Two side plates, 190 mm apart inside, make up the bracket that carries a shunter's two drawbar arms; this is the one through which the arms' pivots are fitted. Positions are from the bracket's swing axis and the underside of its 20 mm base plate. The pivots are 40 mm sleeves, 257 mm either side and 130 mm up, and each passes 17.5 kN along the bar, half of it through this plate. The springs that bear each arm from the base plate also push its pivot up, with about 11 kN when the arm is level and 23 kN when it is tilted 5° down to its stop, and half of that too goes through this plate. A top plate lies at 150 mm, reaching 118 mm either way; cross plates stand at 195 mm and end plates at 345 mm on both sides. A lamp post, 50 mm wide, joins the outer face beside the axis from 85 mm up. From this side too, a hand must reach a locking bolt 140 mm off the axis, 37 to 62 mm up. Forty a year, outdoors.

This plate gathers many neighbours and carries little stress, so it is a flat laser cutting in 15 mm S355, 690 mm long and 190 mm high. With the arm tilted down, half the pull and half the springs' push make √(8.75² + 11.5²) = 14.5 kN on a 40 mm sleeve, which gives 14,500 / (40 × 15) = 24 MPa. The sleeve holes are reamed in the welded bracket, in line with the bolt holes of the other side plate, because welding would pull finished bores out of line.

Between the arms the upper edge drops to 150 mm, and the top plate rests on it. The hand opening is a triangle standing on the base plate, 196 mm wide at its foot, with a round tip. That shape gives room low down, where the bolt is, and leaves about 30 mm of plate above. If that strip alone carried the 8.75 kN, it would see 19 MPa.

The outer upper corners are rounded to 48 mm. The other side plate also has a 30 mm hole, a 26 mm hole and 13 small ones. They are left out here, because nothing is fastened to them on this side: two would end blind against a cross plate, and four would lie less than 4 mm above the base plate, in the way of its weld.

Rain gathers between the cross plates and the end plates, which stand 20 mm above the base plate. A 7 mm drain at each end, at x = 270 and x = −233, lets it out, and the weld stops short on both sides of it. The drains' lower edges are level with the top of the base plate; 3.5 mm higher, they would leave a puddle of that depth.

CAD program (build123d, mm):

```python
"""Far cheek. x is measured from the swing axis; y is the height, with the underside of the base plate at 925."""

from build123d import *

SIDES = (-1, 1)
SPINE_TOP = 903
BAR_Z = 1055
TILT_X = 257
BUSH_FLANGE = (120, 5)
CENTRING_T = 15
THRUST_T = 2
CENTRING_Z = SPINE_TOP + BUSH_FLANGE[1]
BASE_Z, BASE_T = CENTRING_Z + CENTRING_T + THRUST_T, 20
BASE_TOP = BASE_Z + BASE_T
CHEEK_X = 345
CHEEK_T = 15
CHEEK_Z = (922, 1112)
DRAIN_D = 7
DRAINS = [(x, BASE_TOP + DRAIN_D / 2) for x in (-233, 270)]  # level with the base plate's top; its weld stops short on both sides of each
TOP_Z = 1075
TOP_X = 118
EYE_BUSH = (40, 44, 40)


def rounded(points, radius):
    """A polygon with rounded corners; radius is one number, or one for each corner."""
    radii = radius if isinstance(radius, (list, tuple)) else [radius] * len(points)
    turn = sum(a[0] * b[1] - b[0] * a[1] for a, b in zip(points, [*points[1:], points[0]]))
    with BuildSketch() as outline:
        Polygon(*(points if turn > 0 else points[::-1]), align=None)
        for point, r in zip(points, radii):
            if r:
                fillet(outline.vertices().sort_by_distance((*point, 0))[0], r)
    return outline.sketch


def holes(points, d):
    """Round holes in the sketch that is being drawn."""
    for point in points:
        add(Face(Wire.make_circle(d / 2, Plane((*point, 0)))), mode=Mode.SUBTRACT)


TILT_PINS = [(s * TILT_X, BAR_Z) for s in SIDES]
pin_hole = EYE_BUSH[0]

low, high = CHEEK_Z
outline = [(-CHEEK_X, low), (CHEEK_X, low), (CHEEK_X, high), (177, high), (TOP_X + 2, TOP_Z), (-TOP_X - 2, TOP_Z), (-150, high), (-CHEEK_X, high)]
with BuildPart() as cheek:
    with BuildSketch():
        add(rounded(outline, [15, 15, 48, 20, 0, 0, 10, 48]))
        add(rounded([(-218, BASE_TOP), (-22, BASE_TOP), (-120, 1058)], [3, 3, 25]), mode=Mode.SUBTRACT)  # hand window to the drop bolt
        holes(TILT_PINS, pin_hole)
        holes(DRAINS, DRAIN_D)
    extrude(amount=CHEEK_T / 2, both=True)

result = cheek.part
```
